Please size the legs of a spraying drone's landing gear. Each leg is straight and leans 20° from upright, with its foot outward.

Measure along the leg from its lower end. That end stands on the floor of a tee, 13 mm above the skid's axis, and the tee holds it for 29 mm. The upper end meets the floor of a socket at 532 mm, which holds it for 35 mm. Both fittings are cross-drilled for M3 bolts, 18 mm from the leg's ends. A brace grips the leg at 289 mm and is drilled there for a 3.2 mm rivet. All these holes run fore and aft. The fittings will be bored to suit your choice, up to 25 mm.

A hard landing pushes each skid joint upward with 350 N. The legs get wet with farm chemicals and are hosed down. We build 800 a year.

The leg acts as a beam held in its upper socket. From the skid's axis to the socket's mouth is 510 mm along the leg, which is 174 mm sideways at 20°. So 350 N makes 61 N m there.

A round tube of 22 x 1.5 mm has a section modulus of 464 mm³, which gives 132 MPa. That is about half the yield of 6061-T6 and leaves something for an uneven landing. A tube suits both fittings and needs no machining but holes, so I saw stock tube to 532 mm and drill it in a jig. Farm chemicals would pit bare aluminium, so the legs are black anodised after drilling, which coats the holes and the bore's ends too.

The two bolt holes are 3.4 mm and the rivet hole is 3.3 mm. They run fore and aft while the landing bends the leg sideways, so they lie where the bending stress is near zero. All three are parallel, so one clamping does.

CAD program (CadQuery, mm):

```python
"""Leg."""

import cadquery as cq

CLEAR = {3: 3.4, 4: 4.5, 5: 5.5, 6: 6.6}
RIVET_HOLE = 3.3
LEG_D = 22
GEAR_WALL = 1.5
LEG_FROM, LEG_L, LEG_BOLT_IN = 13, 532, 18
BRACE_AT = 302


def rods(places, d, start, end, plane="XY"):
    """Round bodies square to a plane, to be taken away as holes."""
    return (
        cq.Workplane(plane)
        .workplane(offset=start)
        .pushPoints(places)
        .circle(d / 2)
        .extrude(end - start)
    )


def sleeve(outside, inside, length):
    return cq.Workplane("XY").circle(outside / 2).circle(inside / 2).extrude(length)


leg = (
    sleeve(LEG_D, LEG_D - 2 * GEAR_WALL, LEG_L)
    .cut(rods([(0, LEG_BOLT_IN), (0, LEG_L - LEG_BOLT_IN)], CLEAR[3], -LEG_D, LEG_D, "XZ"))
    .cut(rods([(0, BRACE_AT - LEG_FROM)], RIVET_HOLE, -LEG_D, LEG_D, "XZ"))
)

result = leg
```
